Each motor pod of a drone carries a green position light at its outer end. The pod's skirt is open there and needs a window that passes the light outward and to both sides, and keeps spray off the lamp board.

Datum: rotor axis; x outward, z up from the plane where the pod's lower cover meets it.
- In plan the pod's nose runs from (36, ±50) straight to (72, ±21), with rounded corners. That is its line at the cover's plane; it narrows upward by 2° a side, so the deck's lower edge lies 0.82 mm inside the line.
- The opening begins at x 38 and is 23.5 mm high, up to the pod's deck.
- Two M3 bosses at (44, ±26) end 2.5 mm above the cover's plane. Their screws come up through the cover.
- Lamp board: 20 × 38 mm, centred at x 55, underside at z 13.4.
- The window may stand up to 5 mm outside the pod's line.
- Rotor wash, grit, sun, washing.
- 1,600 a year.

The bosses stop 2.5 mm short of the cover, so a 2.5 mm floor fills that gap and the cover's own screws hold the window. It needs no fasteners of its own, only two 3.4 mm holes.

From the floor a wall, also 2.5 mm, rises round the nose. Its inside stands 0.3 mm outside the pod's line at the floor. The wall ends at 23 mm, 0.5 mm below the deck, and starts 0.3 mm from the skirt's edge.

The wall alone would not keep spray off the lamp board. At the rim its inside stands 0.83 mm outside the pod's line and the deck's edge 0.82 mm inside it, so a slot about 1.7 mm wide is open to the sky all round the nose, and runs on down both ends of the wall. So a bead of neutral-cure silicone that suits polycarbonate closes the whole slot once the window is screwed on. It lies on the wall's rim and against the deck's side, and fills the gaps at the wall's ends. It has to be cut to take the window off, and laid anew when the window goes back.

Tinted polycarbonate takes knocks far better than acrylic would, though grit scratches it sooner. For the sun it must be a UV-stabilised grade. Strong solvents in a spray mix can craze it, so that needs a test.

Floor and wall form an open tray that injection moulding makes in one pull. The wall leans out by 0.6 mm over its height, about 1.5°, for release, and the corners are well rounded in plan. The inside corner between floor and wall has a radius of 1.2 mm, as a knock could start a crack in a sharp one.

The model, in CadQuery:

```python
"""Pod lens. Once it is screwed on, a bead of silicone seals its rim and ends to the pod."""

import math
import cadquery as cq

POD_OUTLINE = [(-66, 27), (-22, 50), (36, 50), (72, 21)]
COVER_SCREWS = [(x, s * y) for x, y in ((44, 26), (-36, 30)) for s in (1, -1)]
LENS_X, LENS_T, LENS_TOP = 38, 2.5, 23
LENS_ROOT = 1.2  # radius inside, between floor and wall


def both_flanks(half):
    """A plan that is symmetric about y = 0."""
    return [*half, *[(x, -y) for x, y in reversed(half) if y]]


def inset(points, by):
    """A closed outline with every side moved inward."""
    ring = [cq.Vector(*p) for p in points]
    way = math.copysign(1, sum(p.cross(q).z for p, q in zip(ring, [*ring[1:], ring[0]])))
    moved = []
    for o, p, q in zip([ring[-1], *ring], ring, [*ring[1:], ring[0]]):
        a, b = (cq.Vector(0, 0, way).cross(side.normalized()) for side in (p - o, q - p))
        moved.append(p + (a + b) * (by / (1 + a.dot(b))))
    return [(p.x, p.y) for p in moved]


def outline(points, radius, z):
    """A level wire with these corners, rounded."""
    wire = cq.Wire.makePolygon([cq.Vector(x, y, z) for x, y in points], close=True)
    return wire.fillet2D(radius, wire.Vertices())


def tub(*levels, radius):
    """A solid with straight sides through level outlines (z, points)."""
    return cq.Workplane(obj=cq.Solid.makeLoft([outline(points, radius, z) for z, points in levels], True))


def lens_skin(wall=0.0):
    """Wider at its rim than at its floor."""
    floor = inset(both_flanks(POD_OUTLINE), wall - LENS_T - 0.3)
    return tub((wall, floor), (LENS_TOP + wall, inset(floor, -0.6)), radius=10.8 - wall)


def lens_room():
    """The hollow above the floor, rounded at its foot so that no crack starts there."""
    return lens_skin(LENS_T).faces("<Z").edges().fillet(LENS_ROOT)


lens_end = (
    cq.Workplane("XZ")
    .polyline([(LENS_X + 0.3, -1), (100, -1), (100, 30), (LENS_X + 1.2, 30)])
    .close()
    .extrude(70, both=True)
)
screw_holes = (
    cq.Workplane("XY", origin=(0, 0, -1))
    .pushPoints(COVER_SCREWS[:2])
    .circle(3.4 / 2)
    .extrude(5)
)

result = lens_skin().cut(lens_room()).intersect(lens_end).cut(screw_holes)
```
